- A vehicle lifts a 1,500 kg module rack from below. This cross member passes the lift's push into the rack's frame.
- Datum: the member's middle and its underside; x along it, in mm.
- It is welded between two frame members whose inner faces are at x = ±630. They are 100 deep.
- Lifting pads press from below at x = ±528, through 6 thick plates welded under the member. Each pushes with up to 5 kN in braking.
- Locating cones stand at x = ±425 and rise 39 above the underside. They are 72 across where they enter, and may stand 6 to any side. Not every rack position has a cone, but a rack can be taken up either way round.
- Indoor use; the rack is powder coated.
- 300 a year.

The pads push close to the ends, so the bending is modest: 5 kN x (630 - 528) = 0.51 kN m, constant between the pads. The cones need large openings right in that stretch, and those decide the section.

I take 100 x 100 x 3 hollow section, sawn to 1,260 mm. Each opening is 84 mm in diameter, the cone's 72 plus 6 all round. It is cut through the lower wall only. The top and both sides stay whole, and the stress at the opening is about 32 MPa in S235, even without counting the plate welded below.

The section is hollow, so a cone rises into it and needs no height of its own. The member matches the frame's 100 mm depth and can be welded all round. Both openings are always cut, so one part suits every position.

The model, in CadQuery:

```python
"""Rack bearer, drawn along z about the middle of its section. y is up, so the underside is at y = -50."""

import cadquery as cq

CONE_X = 425
CONE_D = 72
SOCKET_SLOT = 12
KEEL = (50, 100)
KEEL_X = 655
KEEL_WALL = 3


def tube(w, h, wall, length):
    """A length of hollow section along z, about its middle."""
    outer = cq.Workplane("XY").box(w, h, length).edges("|Z").fillet(2 * wall)
    inner = cq.Workplane("XY").box(w - 2 * wall, h - 2 * wall, length).edges("|Z").fillet(wall)
    return outer.cut(inner)


sockets = (
    cq.Workplane("XZ")
    .pushPoints([(0, s * CONE_X) for s in (-1, 1)])
    .circle((CONE_D + SOCKET_SLOT) / 2)
    .extrude(KEEL[1])
)

bearer = tube(KEEL[1], KEEL[1], KEEL_WALL, 2 * KEEL_X - KEEL[0]).cut(sockets)

result = bearer
```
